By hand alone, the cook must clamp a grinder's cutting set with this part and take it off again for washing.

Measure back from the barrel's mouth:
- The barrel carries a left-hand trapezoidal thread from 0.8 to 14.5: 5 mm pitch, 20° included angle, crest radius 39.6 mm with a 1.5 mm land, root radius 35.2 mm.
- A flange of 40 mm radius stands at 15.8.
- The perforated plate, 62 mm across, lies flush with the mouth when everything is new. Its holes reach 26.75 mm radius and must stay open. Two keys in the barrel reach in to 29.2 mm radius beside it.

The part presses only on the plate, and must be able to follow it inward by at least 1 mm as things wear. Meat pushes out with 400 N. Hands are wet and greasy; tightening is about 3 N m. Annual quantity: 100,000.

To clamp the plate and never the barrel, the web stands 1.5 mm clear of the mouth. A land on it, from 27 to 28.8 mm radius, passes inside the keys and presses the plate's edge. At first touch the rear face is 1.3 mm short of the flange. Tightening and tolerances use part of that, so the 1 mm for wear is met only as drawn and must be tested on the shortest cutting set.

ABS is stiff and cheap enough. The blank is injection moulded with 15 scallops, 88.4 mm over the lobes, for wet hands. The web is 4.5 mm thick, with a 54 mm opening that leaves every hole free.

The thread is then cut on a lathe with a relief groove at its inner end, which spares the mould an unscrewing core at the price of one more operation. Its crest at 38 mm radius overlaps the barrel's by 1.6 mm. Over about two bearing turns 400 N gives 400 / (2π × (39.6² − 38²)), about 0.5 MPa.

The part in FreeCAD (millimetres):

```python
"""Ring nut. X is the auger's axis and points out of the barrel's mouth, which lies at X = 87.5 (MOUTH_X)."""

import math
import FreeCAD as App
import Part
from FreeCAD import Vector

DRAFT = 0.6
MOUTH_X = 87.5
TAKE_UP = 1.5  # room behind the plate and before the mouth, so that the nut clamps the cutting set
KEY_R = 29.2
THREAD_R = 38
THREAD_TOP = 39.6
THREAD_PLAY = 0.3
PITCH, THREAD_LAND, THREAD_ANGLE, THREAD_X = 5, 1.5, 20, 74.7  # trapezoidal, left hand
THREAD_FLANK = math.tan(math.radians(THREAD_ANGLE / 2))
GROOVE_LAND, RELIEF_X, RELIEF_W = THREAD_LAND + 0.4, MOUTH_X - 0.6, 3  # in the nut
GROOVE_X = THREAD_X + (GROOVE_LAND - THREAD_LAND) / 2 + THREAD_PLAY * THREAD_FLANK - 0.02  # the loaded flanks touch
NUT_X, NUT_END, NUT_R, NUT_VALLEY, NUT_LOBES, NUT_EDGE = 73, 93.5, 44.2, 41.5, 15, 1
NUT_OPEN, WEB_X = 27, MOUTH_X + TAKE_UP


def station(x):
    """Lays a piece's Z along the auger's axis, at x."""
    return App.Placement(Vector(x, 0, 0), App.Rotation(Vector(1, 1, 1), 120))


def turned(points):
    """Revolves an outline of (along, radius) points."""
    outline = [Vector(x, r, 0) for x, r in points]
    face = Part.Face(Part.makePolygon(outline + outline[:1]))
    return face.revolve(Vector(0, 0, 0), Vector(1, 0, 0), 360)


def thread(root, crest, land, start, turns):
    """A left-hand ridge round X, from radius root out to radius crest, where it is land wide."""
    half = land / 2 + (crest - root) * THREAD_FLANK
    section = Part.makePolygon([
        Vector(root, 0, -half), Vector(crest, 0, -land / 2), Vector(crest, 0, land / 2), Vector(root, 0, half),
        Vector(root, 0, -half),
    ])
    helix = Part.Wire(Part.makeHelix(PITCH, PITCH, root, 0, True))
    turn = helix.makePipeShell([section], True, True)
    turn.Placement = station(start)
    return [turn.translated(Vector(k * PITCH, 0, 0)) for k in turns]


def scallops(x):
    """The nut's outline at x, where the draft has drawn it in."""
    step = 360 / NUT_LOBES
    half = math.radians(step / 2)
    inset = (x - NUT_X) * math.tan(math.radians(DRAFT))
    at = lambda r, a: Vector(x, -r * math.cos(math.radians(a)), -r * math.sin(math.radians(a)))

    # Each lobe is an arc through two valleys and a peak
    chord, rise = NUT_VALLEY * math.sin(half), NUT_R - NUT_VALLEY * math.cos(half)
    lobe_r = (chord ** 2 + rise ** 2) / (2 * rise)
    lobe_c = NUT_R - lobe_r

    # A round in each valley touches the lobes on both sides
    valley_r = 2.5
    valley_c = lobe_c * math.cos(half) + math.sqrt((lobe_r + valley_r) ** 2 - (lobe_c * math.sin(half)) ** 2)
    share = (lobe_r - inset) / (lobe_r + valley_r)
    touch_x = lobe_c + (valley_c * math.cos(half) - lobe_c) * share
    touch_y = valley_c * math.sin(half) * share
    touch_r, touch_a = math.hypot(touch_x, touch_y), math.degrees(math.atan2(touch_y, touch_x))

    edges = []
    for k in range(NUT_LOBES):
        a = k * step
        begin, end, following = at(touch_r, a - touch_a), at(touch_r, a + touch_a), at(touch_r, a + step - touch_a)
        edges.append(Part.Arc(begin, at(NUT_R - inset, a), end).toShape())
        edges.append(Part.Arc(end, at(valley_c - valley_r - inset, a + step / 2), following).toShape())
    return Part.Wire(edges)


def nut_blank():
    nut = Part.makeLoft([scallops(NUT_X), scallops(NUT_END)], True, True)
    nut = nut.makeFillet(3, [e for e in nut.Edges if e.BoundBox.XMin > NUT_END - 0.01])
    nut = nut.makeFillet(NUT_EDGE, [e for e in nut.Edges if e.BoundBox.XMax < NUT_X + 0.01])
    # The thick web stands clear of the barrel's mouth; a land on it passes inside the keys and presses the plate
    return nut.cut(turned([
        (NUT_X, 0), (NUT_X, THREAD_R + 1.4), (NUT_X + 1.3, THREAD_R + 0.1), (WEB_X, THREAD_R - 0.05), (WEB_X, KEY_R - THREAD_PLAY),
        (MOUTH_X, KEY_R - THREAD_PLAY - 0.1), (MOUTH_X, NUT_OPEN), (NUT_END, NUT_OPEN + 0.5), (NUT_END, 0),
    ]))


root = THREAD_TOP + THREAD_PLAY
# Relief and thread are cut in the moulding, for want of an unscrewing core
nut = nut_blank().cut(turned([
    (RELIEF_X - RELIEF_W - (root - THREAD_R + 1), THREAD_R - 1), (RELIEF_X - RELIEF_W, root + 0.05),
    (RELIEF_X, root + 0.05), (RELIEF_X, THREAD_R - 1),
]))
bore = Part.makeCylinder(NUT_R, MOUTH_X - NUT_X, Vector(NUT_X - 1, 0, 0), Vector(1, 0, 0))
for turn in thread(THREAD_R - 0.5, root, GROOVE_LAND, GROOVE_X, range(-1, 3)):
    nut = nut.cut(turn.common(bore))

result = nut
Part.show(result)
```
